A tow vehicle's coupling has two parallel jaws, 35 mm apart, with a vertical pin through both. Design one jaw that serves above and below.

Datum is the pin's axis. The vehicle's mounting plate stands 55 ahead of it, and the jaw is fixed to that. The pin runs in a bronze bush, 25 x 32 x 20 long, pressed into each jaw. The cart's drawbar eye is a steel ring, 100 outside, 40 bore, 30 thick; it rests on the lower jaw. An M18 x 1 inductive sensor, 32 ahead of the pin, must look up at the ring from the lower jaw.

The train pulls rearward with 770 N, of which one jaw takes up to 420 N. The lower one also carries 15 kg. Indoors, painted; 60 a year.

At 420 N strength hardly matters; the bush and the ring set the size. The jaw is 20 thick, as long as the bush, so the bush is held over its full length. It is 100 wide, the ring's own width, which also gives a long weld on the mounting plate.

From that plate it reaches 34 past the pin's axis and leaves 18 mm of steel behind the bore. The blank is laser cut from S235. The bore is then machined for a press fit, since a laser-cut wall in 20 mm plate is too rough for a bush. It is 32 H7, at most 0.025 over 32. A bought bush is itself made some 0.03 to 0.06 over 32, and that alone holds it. A bore of 31.96 would be too tight: it would squeeze the bush by 0.07 to 0.1.

The M18 hole lies 32 ahead of the pin's axis, with 7 mm of steel between it and the bore. In the lower jaw it holds the sensor. In the upper jaw the same hole stays empty, so one part fits both places.

CAD program (CadQuery, mm):

```python
"""Hitch jaw."""

import cadquery as cq

TOW_EYE = (40, 100, 30)  # the cart's drawbar eye, DIN 74054: bore, outside, thickness
HITCH_REACH = TOW_EYE[1] / 2 + 5
JAW_T, JAW_W, JAW_NOSE, BUSH = 20, 100, 34, (25, 32)
JAW_BORE = BUSH[1]  # H7; the bush is made oversize for the press fit
EYE_SENSOR_THREAD = 18
EYE_SENSOR_R = 32

jaw = (
    cq.Workplane("XY")
    .center((HITCH_REACH - JAW_NOSE) / 2, 0)
    .rect(HITCH_REACH + JAW_NOSE, JAW_W)
    .extrude(JAW_T)
)
bores = (
    cq.Workplane("XY")
    .circle(JAW_BORE / 2)
    .moveTo(EYE_SENSOR_R, 0)
    .circle(EYE_SENSOR_THREAD / 2)
    .extrude(JAW_T)
)

result = jaw.cut(bores)
```
